This piece joins a powered prosthetic knee's drive to the thigh adapter. Origin on the knee axis; x up, y along the axis, z forward.

- Motor: 68 mm diameter, y −32 to −12, pushed in from −y against a shoulder.
- Gear ring: 66 mm, y −4.5 to 3. Bearing flange: 66 mm, y 5.5 to 10.5. Twelve M3 screws clamp both to you, radius 29.5, 25° apart, centred on −x. A 50.4 mm cup passes through.
- End ring: flange at y −40, 0.2 mm clear of you, as it clamps the motor; sixteen M1.6, radius 35.8.
- Adapter, a pyramid on a dome: M16 × 1 along x, seat at x 41, pulled with 31 kN. An M4 set screw meets it from behind at x 37.3.
- The shin's opening is 77.2 mm; its strap, radius 37.9, lies at y 11.5 to 18 and needs cover in front. It runs over the top and leaves that radius in a straight line 25° past −z, seen with the knee straight; the knee bends 120°.
- Stops, y −16.5 to 15.5: front at x 12, z 40 to 43, 104 N m; rear at z −19.

Dry, worn daily; light. 200 a year.

It must be light, yet hold 31 kN of thread pull and keep its bores true. I take 7075-T6, milled and bored, then anodised.

The drum is 76 mm outside, which leaves 4 mm of wall round the motor. A raised band of 44.5 mm radius, from x 12 to 41, gives 8 mm of metal under the adapter's seat, and its ends are the stop faces. It runs on to y 18 as a visor over the strap.

A 2.5 mm web separates gear ring and bearing flange. The screws leave an 85° gap under the adapter, so I open the web there by 32 mm; its root would otherwise be notched by the threaded hole. Between that hole and the housing's end at y 10.5 only 2.5 mm of wall remains, so the visor's back edge runs out into it with a 7 mm radius.

The thread's pull draws the bores out of round. They are therefore finished last, with a dummy spigot drawn up in the thread.

The model, in OpenSCAD:

```openscad
// Housing. The pyramid's pull draws it 0.04 out of round, so its seats are bored with a dummy spigot drawn up in the thread.

$fn = 180;
eps = 0.01;

KNEE_RANGE = [0, 120];
SPIGOT_D = 16;
SPIGOT_HOLE_X = 31.3;
SET_SCREW_X = 37.3;
DRUM_R = 38;
HOUSING_Y = [-39.8, 10.5];
VISOR_Y = 18;
BAND_R = 44.5;
BAND_FLANK = -17;
BAND_BLEND = 4;
BAND_ROOT_R = 3.2;
BAND_BACK = -19;
STOP_X = 12;
PAD_X = 41;
VISOR_R = 38.4;
VISOR_BACK = -1.5;
VISOR_ROOT_R = 7;  // under the dome, the visor's back runs out into the wall beside the pyramid's thread
END_SCREW_R = 35.8;
END_SCREWS = 16;
END_THREAD = 6.5;
STATOR_R = 34;
STACK_Y = [-32, -12];
SPLINE_R = 33;
SPLINE_Y = [-4.5, 3];
GEAR_SCREW_R = 29.5;
GEAR_SCREWS = 12;
WEB_Y = 5.5;
WEB_BORE_R = 26.5;
GEAR_SCREW_PITCH = 25;
WEB_GAP = [32.8, 16, 6];  // screws and web leave a gap under the pyramid's thread: radius, half width, corner radius
STRAP_WRAP = 25;
CLEAR_M3 = 3.4;  // ISO 273 medium

function polar(r, angle) = [r * cos(angle), r * sin(angle)];

function ring(r, count, start = 0) = [for (k = [0 : count - 1]) polar(r, start + 360 * k / count)];

// (x, z) at an angle from -x toward the front.
function down_leg(r, angle) = polar(r, 180 - angle);

END_HOLES = ring(END_SCREW_R, END_SCREWS);
GEAR_HOLES = [for (k = [0 : GEAR_SCREWS - 1]) down_leg(GEAR_SCREW_R, GEAR_SCREW_PITCH * ((GEAR_SCREWS - 1) / 2 - k))];

// Across the knee axis, drawn in (x, z); it extrudes toward -y.
module side_extrude(y, depth) {
    translate([0, y, 0]) rotate([90, 0, 0]) linear_extrude(height = depth) children();
}

// Across the leg, drawn in (y, z); it extrudes toward +x.
module cross_extrude(x, depth) {
    translate([x, 0, 0]) rotate([90, 0, 90]) linear_extrude(height = depth) children();
}

// A half section in (radius, y), turned about the knee axis.
module revolve_y() {
    rotate([-90, 0, 0]) rotate_extrude() children();
}

module circles(points, d) {
    for (p = points) translate(p) circle(d = d, $fn = 48);
}

HOUSING_BORE = [
    [0, HOUSING_Y[0] - eps], [STATOR_R + 0.5, HOUSING_Y[0] - eps],
    [STATOR_R + 0.5, HOUSING_Y[0]], [STATOR_R, HOUSING_Y[0] + 0.5],
    [STATOR_R, STACK_Y[1]], [SPLINE_R, STACK_Y[1]], [SPLINE_R, SPLINE_Y[1]],
    [WEB_BORE_R, SPLINE_Y[1]], [WEB_BORE_R, WEB_Y], [SPLINE_R, WEB_Y],
    [SPLINE_R, HOUSING_Y[1] - 0.4], [SPLINE_R + 0.4, HOUSING_Y[1]],
    [SPLINE_R + 0.4, HOUSING_Y[1] + eps], [0, HOUSING_Y[1] + eps]
];
VISOR_HEEL = VISOR_BACK - VISOR_ROOT_R;
BLEND_Y = BAND_FLANK - BAND_BLEND;  // where the band's flank runs out into the drum

// The room that the visor may take. At the back its underside is flat, parallel to the strap's free length at full bend.
module visor_side() {
    lean = KNEE_RANGE[1] - 90 - STRAP_WRAP;
    p = polar(VISOR_R, lean);
    heel = p[0] + (p[1] - VISOR_HEEL) * tan(lean);
    polygon([[STOP_X, p[1]], p, [heel, VISOR_HEEL], [50, VISOR_HEEL], [50, 50], [STOP_X, 50]]);
}

// What is cut away behind the visor, down from the pad.
module visor_back() {
    cross_extrude(DRUM_R, PAD_X - DRUM_R + eps)
        translate([HOUSING_Y[1], VISOR_BACK - 3 * VISOR_ROOT_R])
            offset(r = VISOR_ROOT_R) offset(delta = -VISOR_ROOT_R)
                square(3 * VISOR_ROOT_R);
}

// The web runs out into the wall on both sides of the pyramid's hole, which would notch its root.
module web_gap() {
    half = WEB_GAP[1];
    corner = WEB_GAP[2];
    offset(r = corner) offset(delta = -corner)
        intersection() {
            circle(WEB_GAP[0]);
            translate([0, -half]) square([DRUM_R, 2 * half]);
        }
}

// The drum with the band around its front, their corners filled.
module profile() {
    offset(r = -BAND_ROOT_R) offset(delta = BAND_ROOT_R)
        union() {
            intersection() {
                circle(BAND_R);
                translate([STOP_X, BAND_BACK]) square([PAD_X - STOP_X, BAND_R - BAND_BACK]);
            }
            circle(DRUM_R);
        }
}

// The room beside the band, blended into the drum.
module band_flank() {
    revolve_y()
        polygon(concat(
            [for (k = [0 : 12])
                [DRUM_R + BAND_BLEND, BLEND_Y] + polar(BAND_BLEND, 180 - 90 * k / 12)],
            [[50, BAND_FLANK], [50, BLEND_Y - eps], [DRUM_R, BLEND_Y - eps]]
        ));
}

module housing() {
    difference() {
        union() {
            difference() {
                side_extrude(VISOR_Y, VISOR_Y - BLEND_Y) profile();
                band_flank();
            }
            side_extrude(BLEND_Y + 1, BLEND_Y + 1 - HOUSING_Y[0]) circle(DRUM_R);
        }

        // the band goes on as a visor over the strap
        side_extrude(VISOR_Y + eps, VISOR_Y + eps - HOUSING_Y[1]) {
            difference() {
                circle(50);
                visor_side();
            }
            circle(VISOR_R);
        }
        visor_back();

        revolve_y() polygon(HOUSING_BORE);
        side_extrude(WEB_Y + eps, WEB_Y - SPLINE_Y[1] + 2 * eps) {
            web_gap();
            circles(GEAR_HOLES, CLEAR_M3);
        }
        side_extrude(HOUSING_Y[0] + END_THREAD, END_THREAD + eps) circles(END_HOLES, 1.6);  // M1.6
        cross_extrude(SPIGOT_HOLE_X, PAD_X - SPIGOT_HOLE_X + eps) circle(d = SPIGOT_D);  // M16 x 1
        translate([SET_SCREW_X, 0, BAND_BACK - 1]) cylinder(d = 4, h = 1 - BAND_BACK, $fn = 96);  // M4
    }
}

housing();
```
